This part closes a grease-filled gear case in a robot's forearm and carries the guide tube for its tool lines. Positions count from the forearm's roll axis. The case's face spans 40 to 103 mm out and 40.5 up and down, under a gasket that closes to 0.4 mm. It has M4 threads 97 out and 3 up, 71 out and 35.5 up and down, and 46 out at mid-height; 4 mm dowels stand 46 out, 20 up and down.

Two 12 mm shafts pass through, 85 out, one 21 up and one 15 down. Each needs a 12 × 18 × 4 mm bearing and a 12 × 18 × 3 mm seal. The guide tube, 51.97 mm with a 56 mm shoulder behind, lies on the roll axis and may be pulled forward with 100 N. The trough round the case is 87 mm wide. Make 1,500 a year.

The bearings here must line up with those in the case, so seats and dowel holes are cut in one set-up, in 6061-T6 plate. Its 10 mm thickness is the sum of a 4 mm bearing seat from behind, a 3 mm web and a 3 mm seal seat from the front. The web's 16.5 mm bore leaves each bearing a shoulder.

The outline follows the case, then narrows to a 58 mm lobe round the roll axis. A 52 mm bore there takes the guide tube, bonded in, and the tube's shoulder passes the pull into the plate. The ring round it is 3 mm thick at its thinnest. Half the pull, 50 N, acts about 17 mm beyond that section, whose two sides together have a modulus of 100 mm³: 8.5 MPa.

Dowel holes of 4.03 mm slip over the pins. Counterbores 4.4 mm deep sink the M4 heads below the front face.

CAD program (CadQuery, mm):

```python
"""Gear cover. X runs forward along the roll axis, with the case's face at X = 408; out is -Y and up is +Z."""

import cadquery as cq

LEAD_IN = 0.5
PRESS = 0.012
B6701_OUTER, B6701_WIDTH = 18, 4
GASKET_FITTED = 0.4
SMALL_DOWEL = (4, 10)
DOWEL_SLIP = 0.03
SMALL_SLIP_HOLE = SMALL_DOWEL[0] + DOWEL_SLIP
GUIDE_D = 52
SHAFT_OUT = 85
SHAFT_OFF = (21, -15)
BULKHEAD_FRONT = 408
GEAR_COVER, GEAR_COVER_T, GEAR_CASE_IN, GEAR_CASE_OUT, GEAR_CASE_HALF = BULKHEAD_FRONT + GASKET_FITTED, 10, 40, 103, 40.5
SHAFT_SPOTS = [(-SHAFT_OUT, off) for off in SHAFT_OFF]
GEAR_COVER_BOLTS = [(-97, 3), (-71, 35.5), (-71, -35.5), (-46, 0)]
BOLT_GRIP, BOLT_CLEARANCE, BOLT_COUNTERBORE = 6, 4.5, 7.6
GEAR_COVER_DOWELS = [(-46, -20), (-46, 20)]
WHEEL_SEAL_OUTER, WHEEL_SEAL_WIDTH = 18, 3
WHEEL_RELIEF = 16.5


def gear_case_outline(*inner):
    """Corners (y, z, radius) right round the case."""
    side = [(-GEAR_CASE_OUT, GEAR_CASE_HALF, 17), *inner]
    return side + [(y, -z, radius) for y, z, radius in side[::-1]]


front = GEAR_COVER + GEAR_COVER_T
back_plane = cq.Workplane("YZ", origin=(GEAR_COVER, 0, 0))
front_plane = cq.Workplane("YZ", origin=(front, 0, 0))
corners = gear_case_outline((-GEAR_CASE_IN, GEAR_CASE_HALF, 2), (-GEAR_CASE_IN, 29, 6), (29, 29, 28))

cover = back_plane.polyline([(y, z) for y, z, _ in corners]).close().extrude(GEAR_COVER_T)

# Seal seats, with a lead-in at the front, and the relief behind them
cover = (
    cover.copyWorkplane(front_plane)
    .pushPoints(SHAFT_SPOTS)
    .hole(WHEEL_SEAL_OUTER, WHEEL_SEAL_WIDTH)
    .faces(">X")
    .edges("%CIRCLE")
    .chamfer(LEAD_IN)
    .copyWorkplane(front_plane)
    .pushPoints(SHAFT_SPOTS)
    .hole(WHEEL_RELIEF)
)

# Bearing seats and the guide's bore, with a lead-in at the back
cover = (
    cover.copyWorkplane(back_plane)
    .pushPoints(SHAFT_SPOTS)
    .circle((B6701_OUTER - PRESS) / 2)
    .cutBlind(B6701_WIDTH)
    .copyWorkplane(back_plane)
    .moveTo(0, 0)
    .circle(GUIDE_D / 2)
    .cutBlind(GEAR_COVER_T)
    .faces("<X")
    .edges("%CIRCLE")
    .chamfer(LEAD_IN)
)

# Bolts and dowels
head = BULKHEAD_FRONT + BOLT_GRIP
cover = (
    cover.copyWorkplane(front_plane)
    .pushPoints(GEAR_COVER_BOLTS)
    .cboreHole(BOLT_CLEARANCE, BOLT_COUNTERBORE, front - head)
    .copyWorkplane(front_plane)
    .pushPoints(GEAR_COVER_DOWELS)
    .hole(SMALL_SLIP_HOLE)
)

# Rounded corners of the outline
for y, z, radius in corners:
    corner = cq.selectors.NearestToPointSelector((GEAR_COVER + GEAR_COVER_T / 2, y, z))
    cover = cover.edges("|X").edges(corner).fillet(radius)

result = cover
```
